This is the spindle of a geared toy rotor, four to a craft, 400,000 a year. It joins a plastic gear wheel at the bottom to a plastic sleeve at the top that carries the propeller.

Datum: rotor axis, z up from the body's seam, mm. It runs in two oil-filled bushes with 1.53 bores, from z −4.4 to −2.4 and from 12.2 to 14.2, and is put in from below. The wheel fills z −8 to −4.5; its underside may be recessed by up to 1, and the pod's floor is at z −8.6. The sleeve starts at z 14.3. A screw comes down inside it to z 23.2, so stay below that.

Lift pulls up with 0.44 N and must reach the wheel's hub, which bears on the lower bush. Torque peaks at 8 mN m, at up to 5,300 rpm. Damp air; no further lubrication.

Lift should not depend on the wheel's press fit, so the shaft gets a head, 2.6 mm across and 0.6 mm thick, which pulls the wheel up with it. That makes it a heading job from drawn stainless wire, which also resists damp. No bar is turned away.

The body is 1.5 mm, with 0.03 mm of running play in the bushes. The last 5.5 mm is reduced to 1.3 mm in the same blow. It can then be knurled to grip the sleeve and still pass through the bush bores during assembly. The wheel's seat is knurled as well, below the bushes.

The thin tip is the weakest section. At 8 mN m its shear stress is 16 × 8 / (π × 1.3³) = 19 MPa, which is low for this steel.

The shaft ends at z 22.6, 0.6 mm short of the propeller's screw. A small bevel there starts it into the sleeve.

The model, in build123d:

```python
"""Rotor shaft."""

from build123d import *

WHEEL_Z = -8
SHAFT_D = 1.5
SHAFT_L = 30
SHAFT_HEAD_D = 2.6
SHAFT_HEAD_H = 0.6
TIP_D = 1.3
TIP_L = 5.5
SHAFT_Z = WHEEL_Z + SHAFT_HEAD_H  # under the head
SHAFT_TOP = SHAFT_Z + SHAFT_L
TIP_Z = SHAFT_TOP - TIP_L
SHAFT_PROFILE = ((0, WHEEL_Z), (SHAFT_HEAD_D / 2 - 0.2, WHEEL_Z), (SHAFT_HEAD_D / 2, WHEEL_Z + 0.2), (SHAFT_HEAD_D / 2, SHAFT_Z),
                 (SHAFT_D / 2, SHAFT_Z), (SHAFT_D / 2, TIP_Z - 0.3), (TIP_D / 2, TIP_Z),
                 (TIP_D / 2, SHAFT_TOP - 0.3), (TIP_D / 2 - 0.15, SHAFT_TOP), (0, SHAFT_TOP))

with BuildPart() as shaft:
    with BuildSketch(Plane.XZ):
        Polygon(*SHAFT_PROFILE, align=None)
    revolve(axis=Axis.Z)

result = shaft.part
```
